- Outer side of the arm that carries a powered right leg. 20 a year.
- Datum: hip axis; y toward the arm's hinge, z up.
- Hip bearing 62 x 16 with snap ring; its cap has four M5 screws on a 79 mm circle.
- On a line dipping 10° from the hip: sensor, M3 at 62 and 71 mm; its cable at 98; cover posts, M5, at 108 and 21 to each side; gearbox at 206, with a 40 mm nose and four M6 on a 48 mm square. The gearbox shifts 1.2 mm each way to tension a belt.
- Cross members at (65, 59), (390, 59), (167, -89), (390, -89): M6 at 10 each side.
- Hinge plates, 20 thick, at z 60 and -90: M6 at y 482, 499, 516. Their ears pass outward from y 532.
- Lock bolt, 16 mm, at (560, 24). A lock lead crosses the rear end at z -35.
- Load: 150 N m and 510 N at the hip.

Nearly everything on the arm is located by this plate, so its holes matter more than its strength. It is 12 mm 6061, laser-cut; the bearing seat is then bored and the rest drilled in a jig.

Twelve millimetres gives the bearing 11 mm of seat, with 5 mm left standing out for snap ring and cap. The seat is 61.98 mm, a light press.

The gearbox needs to move, so its nose passes a 42.5 mm hole and its M6 screws 8.5 mm holes: 1.25 mm each way. The sensor's cable leaves by a slot 14 mm wide.

The body is 170 mm high, which takes in both rows of cross members, and its front is rounded at 70 mm about the hip. The M6 screws into cross members and hinge plates are countersunk and lie flush. At the rear the top and bottom corners are cut away from y 531 for the hinge ears, with half a millimetre beside them. A 40 mm notch between passes the lock lead.

The part in build123d (millimetres):

```python
"""Right arm outer plate."""

import math
from build123d import *

X, Y, Z = Vector(1, 0, 0), Vector(0, 1, 0), Vector(0, 0, 1)
CUT = Mode.SUBTRACT


def grid(us, vs):
    return [(u, v) for u in us for v in vs]


def both(offset, middle=0):
    return (middle - offset, middle + offset)


def polar(radius, angle):
    return (radius * math.cos(math.radians(angle)), radius * math.sin(math.radians(angle)))


def circle_of(pitch_d, count, start=0, centre=(0, 0)):
    return [(centre[0] + u, centre[1] + v) for u, v in (polar(pitch_d / 2, start + 360 * k / count) for k in range(count))]


CLEAR = {3: 3.4, 4: 4.5, 5: 5.5, 6: 6.6, 8: 9, 10: 11, 12: 13.5}  # ISO 273 medium
SINK = 2.24  # ISO 10642 head, in diameters
TIGHT = 0.02  # interference of a press fit
LEAD_IN = 0.5
TOWER_X = 380
SWING_AT = (215, -60)
EAR_R = 28
LUG_T = 20
HIP_AT = (566, -620, 1220)
ARM_T = 12
ARM_Z = (-100, 70)
ARM_L = 593
SKIN_T = 1
MEMBER_T = 20
ARM_MEMBER_SCREW = 10
ARM_TOP_MEMBERS = grid((65, 390), [ARM_Z[1] - SKIN_T - MEMBER_T / 2])
ARM_LOW_MEMBERS = grid((167, 390), [ARM_Z[0] + SKIN_T + MEMBER_T / 2])  # the first is the flexion stop
ARM_MEMBER_SCREWS = [(v, z) for y, z in ARM_TOP_MEMBERS + ARM_LOW_MEMBERS for v in both(ARM_MEMBER_SCREW, y)]
ARM_PIN = (TOWER_X + SWING_AT[0] - HIP_AT[0], SWING_AT[1] - HIP_AT[1])
ROOT_Z = (ARM_Z[0] + LUG_T / 2, ARM_Z[1] - LUG_T / 2)
ROOT_OUTER_Y = (482, 499, 516)
BOLT_D = 16
BOLT_Z = 24
LOCK_LEAD_AT = (-33, 1185)
LOCK_LEAD_NOTCH = (32, 40)
JOINT_BEARING = (30, 62, 16, 5)  # 6206 NR
JOINT_SEAT_D = JOINT_BEARING[1] - TIGHT  # N7
CAP_SCREWS = circle_of(79, 4, 45)
HIP_SPAN = 206.1
HIP_DRIVE_ANGLE = -100
HIP_PINION = polar(HIP_SPAN, HIP_DRIVE_ANGLE + 90)
GEAR_SCREWS = grid(both(24), both(24))
GEAR_NOSE_D = 40
GEAR_FLOAT = 2.5  # the gearbox shifts in its holes to tension the belt
SENSOR_SCREWS = grid((62, 71), [0])
SENSOR_SLOT_R = 98
COVER_POSTS = grid([108], both(21))


def on_x(x, points):
    return [(x, u, v) for u, v in points]


def moved(points, by):
    return [(u + by[0], v + by[1]) for u, v in points]


def turned(points, angle, by=(0, 0)):
    c, s = polar(1, angle)
    return moved([(u * c - v * s, u * s + v * c) for u, v in points], by)


def facing(point, way, x_way=None):
    """A place whose z points along way."""
    return Location(Plane(origin=point, x_dir=x_way or (Z if abs(way.Z) < 0.01 else way.cross(Y)), z_dir=way))


def span(us, vs, radius=0, mode=Mode.ADD):
    """A rectangle between two pairs of limits."""
    with Locations((sum(us) / 2, sum(vs) / 2)):
        if radius:
            RectangleRounded(abs(us[1] - us[0]), abs(vs[1] - vs[0]), radius, mode=mode)
        else:
            Rectangle(abs(us[1] - us[0]), abs(vs[1] - vs[0]), mode=mode)


def outline(*points, mode=Mode.ADD):
    Polygon(*points, align=None, mode=mode)


def slot(a, b, width, mode=Mode.ADD):
    with Locations(((a[0] + b[0]) / 2, (a[1] + b[1]) / 2)):
        SlotCenterToCenter(math.dist(a, b), width, rotation=math.degrees(math.atan2(b[1] - a[1], b[0] - a[0])), mode=mode)


def block(xs, ys, zs, mode=Mode.ADD):
    with Locations((sum(xs) / 2, sum(ys) / 2, sum(zs) / 2)):
        Box(abs(xs[1] - xs[0]), abs(ys[1] - ys[0]), abs(zs[1] - zs[0]), mode=mode)


def boss(points, way, d, length, mode=Mode.ADD):
    with Locations(*[facing(point, way) for point in points]):
        Cylinder(d / 2, length, align=(Align.CENTER, Align.CENTER, Align.MIN), mode=mode)


def drill(points, face, d, depth):
    """Holes into the face that looks along face; a thread is drawn at its major diameter."""
    boss(points, -face, d, depth, CUT)


def cone_mouth(points, face, d):
    with Locations(*[facing(point, -face) for point in points]):
        Cone(d / 2, d / 2 - min(d / 2 - 1, 7), min(d / 2 - 1, 7), align=(Align.CENTER, Align.CENTER, Align.MIN), mode=CUT)


def countersink(points, face, m, depth):
    drill(points, face, CLEAR[m], depth)
    cone_mouth(points, face, SINK * m)


def seat(points, face, d, depth):
    """A bore that fits, with its lead-in."""
    drill(points, face, d, depth)
    cone_mouth(points, face, d + 2 * LEAD_IN)


def side_view(points, drive_angle=0, centre=(0, 0)):
    """Points round a joint's shaft, as y and z on its plate."""
    return turned(points, drive_angle + 90, centre)


def drive_holes(x, thickness, centre, pinion, drive_angle):
    """What an outer plate needs for its joint: bearing seat, gearbox, cap, sensor, cable slot and cover posts."""
    seat(on_x(x, [centre]), X, JOINT_SEAT_D, thickness)
    drill(on_x(x, [pinion]), X, GEAR_NOSE_D + GEAR_FLOAT, thickness)
    drill(on_x(x, moved(GEAR_SCREWS, pinion)), X, 6 + GEAR_FLOAT, thickness)
    drill(on_x(x, side_view(CAP_SCREWS, 0, centre) + side_view(COVER_POSTS, drive_angle, centre)), X, 5, thickness)
    drill(on_x(x, side_view(SENSOR_SCREWS, drive_angle, centre)), X, 3, thickness)
    with BuildSketch(Plane.YZ.offset(x)) as way:
        slot(*side_view(grid(both(9, SENSOR_SLOT_R), [0]), drive_angle, centre), 14)
    extrude(way.sketch, amount=-thickness, mode=CUT)


def arm_blank(x):
    low, top = ARM_Z
    drop = -low - top
    with BuildPart() as plate:
        with BuildSketch(Plane.YZ.offset(x)):
            slot((0, 0), (drop, -drop), 2 * top)
            outline((0, top), (drop, low), (ARM_L, low), (ARM_L, top))
            span(both(LOCK_LEAD_NOTCH[0], ARM_L), both(LOCK_LEAD_NOTCH[1] / 2, LOCK_LEAD_AT[1] - HIP_AT[2]), 6, CUT)
        extrude(amount=ARM_T)
        drill([(x, ARM_PIN[1], BOLT_Z)], -X, BOLT_D, ARM_T)
    return plate.part


with BuildPart() as plate:
    add(arm_blank(-ARM_T))
    for z in ROOT_Z:  # the hinge plates' ears pass here
        block((-ARM_T, 0), (ARM_PIN[1] - EAR_R - 1, ARM_L), both(LUG_T / 2 + 0.5, z), CUT)
    drive_holes(0, ARM_T, (0, 0), HIP_PINION, HIP_DRIVE_ANGLE)
    countersink(on_x(0, ARM_MEMBER_SCREWS + grid(ROOT_OUTER_Y, ROOT_Z)), X, 6, ARM_T)

result = plate.part
```
